A solar panel stands on this post above a toy car, and a child aims it by hand. Heights are from the rim of the car's socket.

- Socket in the car: round, 4.7 mm across, down to −9.2; below that a hole of 3.6 × 2.8 mm down to −14, with ribs that grip a key of 3.4 × 2.6 mm.
- The panel's cup grips an 8 mm ball whose centre must be at +62.5. It snaps on with about 10 N. The cup touches the ball round its upper part and on four lips below the middle.
- The lips' lower edges are 3.8 mm from the cup's axis, 1.3 mm below the ball's centre. The panel must tip at least 30 degrees any way.
- Turning the panel puts up to 20 N·mm of twist on the post, which must not turn in the car.
- A child may pull sideways at the ball with 30 N.
- Sunlight, outdoors. 50,000 a year.

Tilt and strength pull against each other. A 4.5 mm post fits the socket and lets the panel tip about 36 degrees before the lips meet it.

The sideways pull sets the material. The section has 8.95 mm³, so polycarbonate yields at about 9 N: 9 × 62.5 / 8.95 = 63 MPa. The socket's bore rules out a thicker foot. PC is the better plastic, because ABS would yield at about 6 N, but it bears less than a third of the pull. The post is therefore of cold-drawn stainless steel that yields at 300 MPa or more, and stands at 30 × 62.5 / 8.95 = 209 MPa. It weighs 11 g, where PC would weigh under 2 g.

The car's socket does not bear the pull yet. At the deck, 7 mm below the rim, it takes 30 × 69.5 = 2085 N·mm. It is an ABS tube 8 mm across outside, with 44 mm³, and would stand at 2085 / 44 = 47 MPa, where ABS yields. The designer of the car's body is asked for two changes:

- The socket grows to 11 mm, which has 126 mm³ and stands at 17 MPa. It then runs into the two moulded pipes beside it, which are 10 mm apart. A 10 mm socket would leave slits of 0.3 mm and less there, too thin to mould.
- The 1.5 mm deck that carries it gets ribs underneath, two lengthwise and two across, 1.3 mm thick and 6.5 mm deep. Those across run up into the hollow pipes. With 20 mm of deck a pair has 41 mm³. About half the moment goes to each side of the socket, so the pair stands at 1043 / 41 = 25 MPa.

The new socket must be tested with the steel post at 30 N first. Until then, only the post meets the pull. The model shows the post alone, without the car's socket and deck.

The round foot, 9 mm deep, takes the bending. Below it a 3.4 × 2.6 mm key, 4.5 mm long, takes the twist. A small collar rests on the socket's rim and sets the height.

The ball runs straight into the post, with no thinner neck. It is solid and polished, because the steel rim of a hole in its top would scrape the plastic cup.

The piece is turned from bar, and its key milled. The foot has a slight taper, 0.6 degrees on each side, because the ribs that guide it in the car's socket close in toward the bottom, by 0.3 degrees on each side.

The model, in CadQuery:

```python
"""Mast, turned from cold-drawn stainless steel."""

from math import radians, sqrt, tan
import cadquery as cq

RIB_DRAFT = 0.6  # taper of foot and key, since the ribs in the car's socket close in toward the bottom
LAND = 2.7  # a plug's length without draft
DECK_Z = 42.5
MAST_D = 4.5
MAST_SOCKET_TOP = 7
MAST_FOOT, MAST_KEY, MAST_KEY_LENGTH = 9, (3.4, 2.6), 4.5  # the round foot bears, the key under it is gripped and cannot turn
BALL_Z, BALL_D = 112, 8


def plug(size, z0, length, lead=0.4):
    """A rectangular plug down from its root at z0: a straight land, then draft, and a lead-in at the end."""
    drafted = length - lead - LAND
    inset = drafted * tan(radians(RIB_DRAFT))
    return (
        cq.Workplane(cq.Plane(origin=(0, 0, z0), xDir=(1, 0, 0), normal=(0, 0, -1)))
        .rect(*size)
        .extrude(LAND)
        .faces("<Z")
        .workplane()
        .rect(*size)
        .extrude(drafted, taper=RIB_DRAFT)
        .faces("<Z")
        .workplane()
        .rect(size[0] - 2 * inset, size[1] - 2 * inset)
        .extrude(lead, taper=40)
    )


MAST_HEIGHT = BALL_Z - DECK_Z - MAST_SOCKET_TOP
r, neck = MAST_D / 2, MAST_HEIGHT - sqrt(BALL_D ** 2 - MAST_D ** 2) / 2
foot_r = r - (MAST_FOOT - 0.3 - LAND) * tan(radians(RIB_DRAFT))
mast = (
    cq.Workplane("XZ")
    .moveTo(0, MAST_HEIGHT + BALL_D / 2)
    .threePointArc((BALL_D / 2, MAST_HEIGHT), (r, neck))
    .lineTo(r, 2)
    .tangentArcPoint((r + 0.5, 0.6), relative=False)
    .lineTo(r + 0.5, 0)
    .lineTo(r, 0)
    .lineTo(r, -LAND)
    .lineTo(foot_r, 0.3 - MAST_FOOT)
    .lineTo(r - 0.1, -MAST_FOOT)
    .lineTo(0, -MAST_FOOT)
    .close()
    .revolve(360, (0, 0), (0, 1))
    .union(plug(MAST_KEY, -MAST_FOOT, MAST_KEY_LENGTH))
)

result = mast
```
